Design the housing of a pneumatic half-turn unit, 600 a year, in which two opposed piston drives turn a central shaft. With the shaft as z and the piston axes at z = 0, the pistons run along x at y = ±21 mm in screwed sleeves: M30 × 1, 11 to 23 mm out, then seats of 31 and 32 mm. The ends close at x = ±63, on the left with M33 × 1 caps. The shaft's 37 mm bearings stop at z = −16.5 and +16, the upper one taking 800 N of pull; an air plate seats at z = +33, where M8 machine screws enter at x = ±30. Air at up to 8 bar must pass from M5 ports in the left end to chambers at both ends, and round 4 mm switches must slide along the front piston's path. The shop drills twelve diameters deep at most and has little tooling money.

The long features decide the process. An air gallery over the full 126 mm, drilled at one size from both ends, would need 5.3 mm, which leaves no metal for an M5 thread, so I extrude the section in 6063-T6. The profile brings two 3.2 mm galleries and three C-slots of 4.2 mm for the switches. The galleries are smaller than the 4.2 mm port core, so the ports are cut true in solid metal.

Four cross drillings from the flat back, tapped M6 for plugs, and three drillings from the top join the galleries to the sleeve bores. The sleeve seats step from 32 to 31 mm, which lets the inner seal pass the cross holes freely.

The upper bearing rests on a shoulder between 31 and 37 mm diameter. Its 320 mm² carries 800 N at 2.5 MPa, though over the piston bores the metal under it thins to about 1.7 mm. The outside is 86 × 57 mm, and anodising protects it.

CAD program (build123d, mm):

```python
"""Body. The piston axes lie at z = 48 here: take 48 off for the heights in the brief."""

import math
from collections import namedtuple
from build123d import *

X, Y, Z = Vector(1, 0, 0), Vector(0, 1, 0), Vector(0, 0, 1)
BOTH = (-1, 1)
COARSE = {2.5: 0.45, 3: 0.5, 4: 0.7, 5: 0.8, 6: 1.0, 8: 1.25}
DRILL_POINT, JIG_POINT = 140, 118  # carbide drills of mill and lathe; steel drills of the drill press
Bore = namedtuple("Bore", "kind at way d depth lead pitch length", defaults=(0, 0, 0))


def drilled(at, way, d, depth, lead=0.0):
    return Bore("drilled", Vector(at), way.normalized(), d, depth, lead)


def recess(at, way, d, depth, lead=0.0):
    return Bore("recess", Vector(at), way, d, depth, lead)


def seat(at, way, d, depth, lead=0.5):
    """A flat-bottomed bore, finished with the boring head."""
    return Bore("seat", Vector(at), way, d, depth, lead)


def reamed(at, way, d, length, lead=0.3):
    return Bore("reamed", Vector(at), way, d, length + 1, lead, 0, length)


def tapped(at, way, d, length, depth=None, pitch=None, lead=0.2):
    pitch = pitch or COARSE[d]
    return Bore("tapped", Vector(at), way, d, depth or length + 2.5 * pitch, lead, pitch, length)


def core_of(hole):
    """The drill that goes first."""
    return round(hole.d - 0.2, 1) if hole.kind == "reamed" else round(hole.d - hole.pitch, 2)


def point_of(d, angle=DRILL_POINT):
    return d / 2 / math.tan(math.radians(angle / 2))


def facing(at, way, x_dir=None):
    """A place at a point, with z along way."""
    return Plane(origin=Vector(at), x_dir=x_dir, z_dir=way).location


def drill(holes, point=DRILL_POINT):
    """Cuts these holes out of the piece that is being built."""
    for h in holes:
        r, core = h.d / 2, core_of(h) / 2
        wall = [(r + h.lead, 0), (r, h.lead)] if h.lead else [(r, 0)]
        wall += [(r, h.length), (core, h.length)] if h.length else []
        tip = 0 if h.kind in ("recess", "seat") or h.d > 25 else point_of(2 * core, point)
        section = Wire.make_polygon([(x, 0, z) for x, z in [(0, 0), *wall, (core, h.depth), (0, h.depth + tip)]])
        add(facing(h.at, h.way) * Solid.revolve(Face(section), 360, Axis.Z), mode=Mode.SUBTRACT)


def polar(radius, angle, z=0.0):
    return Vector(radius * math.cos(math.radians(angle)), radius * math.sin(math.radians(angle)), z)


BORE_Y = 21
BORE_Z = 48
BODY_BOTTOM = 24
BODY_TOP = 81
EDGE = 0.4
PORT, PORT_CORE = 5, 4.2  # all air ports are M5
FACE_GROOVE = 1.15
PORT_SEAL_POCKET = 8.1
PRESS = 0.02
H7 = 0.01
MARK_D, MARK_DEPTH = 2, 0.5  # timing marks
BODY_END, BODY_SIDE, BODY_CORNER, END_CHAMFER = 63, 43, 1, 0.5
ARCH_RADIUS, ARCH_Z = 33, 55
ARCH_Y = ARCH_RADIUS - BODY_SIDE
CREST_Y = ARCH_Y - math.sqrt(ARCH_RADIUS**2 - (BODY_TOP - ARCH_Z) ** 2)
CHIN_Y, CHIN_Z = -30, 33  # the slope under the front face
BEAD_Z, BEAD_RADIUS, BEAD_DEPTH = 37.3, 1.9, 1.3
SLOT_ANGLES = (9.5, 26.5, 43.5)
SLOT_D, SLOT_DEPTH, SLOT_MOUTH, SLOT_FLARE = 4.2, 2.4, 3.5, 0.7  # C-slot for round 4 mm switches
LABEL_LENGTH, LABEL_HEIGHT, LABEL_DEPTH, LABEL_Z = 48, 12.5, 0.5, 47.5
GALLERY_D, GALLERY_Y, GALLERY_A, GALLERY_B = 3.2, 37.5, 75.5, 28.5  # extruded small, so that the ports are cut true in solid metal
SLEEVE_THREAD, SLEEVE_START, SLEEVE_STEP = 30, 11, 23  # M30 x 1
SLEEVE_SEAT, OUTER_SEAT, SEAT_STEP = 31, 32, 31  # stepped, so that the inner seal passes the cross holes freely
CAP_THREAD, CAP_SEAL_SEAT = 33, 33.8  # M33 x 1
LOWER_BEARING, UPPER_BEARING = (25, 37, 7), (20, 37, 9)
LOWER_BEARING_Z, UPPER_BEARING_Z = 24.5, 64
LOWER_SHOULDER = LOWER_BEARING_Z + LOWER_BEARING[2]
MOUNT_X, DOWEL_X = 30, 40
DIRECT_X, DIRECT_Y = 35.5, 10.5  # hose-free ports A (rear) and B (front)
CROSSOVER_X, CROSSOVER_Z, TAP_OFF_Z = -38.5, GALLERY_B, 31
BODY_VENT, BODY_MARK_X = (0, BODY_SIDE, BORE_Z), 28  # what the piston seals weep leaves the gear room at the back
PLATE_SCREWS = [(s * 22, -s * 10) for s in BOTH]
BODY_SEALS = [(DIRECT_X, DIRECT_Y), (DIRECT_X, -DIRECT_Y), (CROSSOVER_X, -DIRECT_Y)]
CROSS_DRILLINGS = [(CROSSOVER_X, GALLERY_A, -DIRECT_Y), (DIRECT_X, GALLERY_A, DIRECT_Y), (DIRECT_X, CROSSOVER_Z, -DIRECT_Y), (CROSSOVER_X, TAP_OFF_Z, BORE_Y - 4)]
BODY_HOLES = [
    recess((0, 0, BODY_TOP), -Z, 25, BODY_TOP - LOWER_SHOULDER),
    recess((0, 0, BODY_TOP), -Z, 31, BODY_TOP - UPPER_BEARING_Z + 0.7),
    seat((0, 0, BODY_TOP), -Z, UPPER_BEARING[1] + H7, BODY_TOP - UPPER_BEARING_Z, 0.8),
    recess((0, 0, BODY_BOTTOM), Z, 33, LOWER_SHOULDER - BODY_BOTTOM + 0.7),
    seat((0, 0, BODY_BOTTOM), Z, LOWER_BEARING[1] + H7, LOWER_SHOULDER - BODY_BOTTOM),
    drilled((BODY_MARK_X, 0, BODY_BOTTOM), Z, MARK_D, MARK_DEPTH),
    *[recess((s * BODY_END, y * BORE_Y, BORE_Z), -s * X, SLEEVE_THREAD - 1, BODY_END + 0.5) for s in BOTH for y in BOTH],
    *[seat((s * BODY_END, y * BORE_Y, BORE_Z), -s * X, OUTER_SEAT, BODY_END - SEAT_STEP, 0.5 * (s > 0)) for s in BOTH for y in BOTH],
    *[seat((s * SEAT_STEP, y * BORE_Y, BORE_Z), -s * X, SLEEVE_SEAT, SEAT_STEP - SLEEVE_STEP, EDGE) for s in BOTH for y in BOTH],
    *[tapped((s * SLEEVE_STEP, y * BORE_Y, BORE_Z), -s * X, SLEEVE_THREAD, SLEEVE_STEP - SLEEVE_START + 1, pitch=1, lead=0) for s in BOTH for y in BOTH],
    *[tapped((-BODY_END, y * BORE_Y, BORE_Z), X, CAP_THREAD, 9, 11, pitch=1, lead=0) for y in BOTH],
    *[seat((-BODY_END, y * BORE_Y, BORE_Z), X, CAP_SEAL_SEAT, 2.2, EDGE) for y in BOTH],
    *[recess((s * BODY_END, GALLERY_Y, z), -s * X, PORT_CORE, 10) for s in BOTH for z in (GALLERY_A, GALLERY_B)],
    *[tapped((s * BODY_END, GALLERY_Y, z), -s * X, PORT, 7) for s in BOTH for z in (GALLERY_A, GALLERY_B)],
    *[tapped((s * MOUNT_X, 0, BODY_TOP), -Z, 8, 13) for s in BOTH],
    *[tapped((x, y, BODY_TOP), -Z, 4, 9) for x, y in PLATE_SCREWS],
    reamed((DOWEL_X, 0, BODY_TOP), -Z, 4 - PRESS, 5),
    *[recess((x, y, BODY_TOP), -Z, PORT_SEAL_POCKET, FACE_GROOVE) for x, y in BODY_SEALS],
]
AIR_DRILLINGS = [
    *[drilled((x, y, BODY_TOP), -Z, 5, BODY_TOP - z) for (x, y), z in zip(BODY_SEALS, (BORE_Z + 5, CROSSOVER_Z, BORE_Z + 5))],
    *[tapped((x, BODY_SIDE, z), -Y, 6, 8, BODY_SIDE - y) for x, z, y in CROSS_DRILLINGS],
    tapped(BODY_VENT, -Y, PORT, 6, 9),
]


def slot_place(angle):
    """The middle of a C-slot, and the way that it opens."""
    out = -polar(1, -angle)
    way = Vector(0, out.X, out.Y)
    return Vector(0, ARCH_Y, ARCH_Z) + way * (ARCH_RADIUS - SLOT_DEPTH), way


def body_outline():
    """The outside of the extrusion without its slots, in (y, z)."""
    with BuildSketch() as outline:
        with BuildLine():
            Polyline((-BODY_SIDE, ARCH_Z), (-BODY_SIDE, CHIN_Z), (CHIN_Y, BODY_BOTTOM), (BODY_SIDE - BODY_CORNER, BODY_BOTTOM), (BODY_SIDE, BODY_BOTTOM + BODY_CORNER),
                     (BODY_SIDE, BODY_TOP - BODY_CORNER), (BODY_SIDE - BODY_CORNER, BODY_TOP), (CREST_Y, BODY_TOP))
            RadiusArc((CREST_Y, BODY_TOP), (-BODY_SIDE, ARCH_Z), -ARCH_RADIUS)
        make_face()
    return outline.sketch


def body_grooves():
    """C-slots, bead and galleries of the extrusion, in (y, z)."""
    lip, flare, top = SLOT_DEPTH - SLOT_FLARE, SLOT_MOUTH / 2 + SLOT_FLARE + 0.2, SLOT_DEPTH + 0.2
    with BuildSketch() as grooves:
        with Locations([Pos(slot_place(a)[0].Y, slot_place(a)[0].Z) * Rot(0, 0, 180 - a) for a in SLOT_ANGLES]):
            Circle(SLOT_D / 2)
            Polygon((0, -SLOT_MOUTH / 2), (lip, -SLOT_MOUTH / 2), (top, -flare), (top, flare), (lip, SLOT_MOUTH / 2), (0, SLOT_MOUTH / 2), align=None)
        with Locations((-BODY_SIDE + BEAD_DEPTH - BEAD_RADIUS, BEAD_Z)):
            Circle(BEAD_RADIUS)
        with Locations((GALLERY_Y, GALLERY_A), (GALLERY_Y, GALLERY_B)):
            Circle(GALLERY_D / 2)
    return grooves.sketch


outline, grooves = Plane.YZ * body_outline(), Plane.YZ * body_grooves()
with BuildPart() as body:
    extrude(outline, BODY_END, both=True)
    chamfer(body.faces().filter_by(Plane.YZ).edges(), END_CHAMFER)
    extrude(grooves, BODY_END, both=True, mode=Mode.SUBTRACT)
    with BuildSketch(Plane.XZ.offset(BODY_SIDE)):
        with Locations((0, LABEL_Z)):
            SlotOverall(LABEL_LENGTH, LABEL_HEIGHT)
    extrude(amount=-LABEL_DEPTH, mode=Mode.SUBTRACT)
    drill(BODY_HOLES)
    drill(AIR_DRILLINGS, JIG_POINT)

result = body.part
```
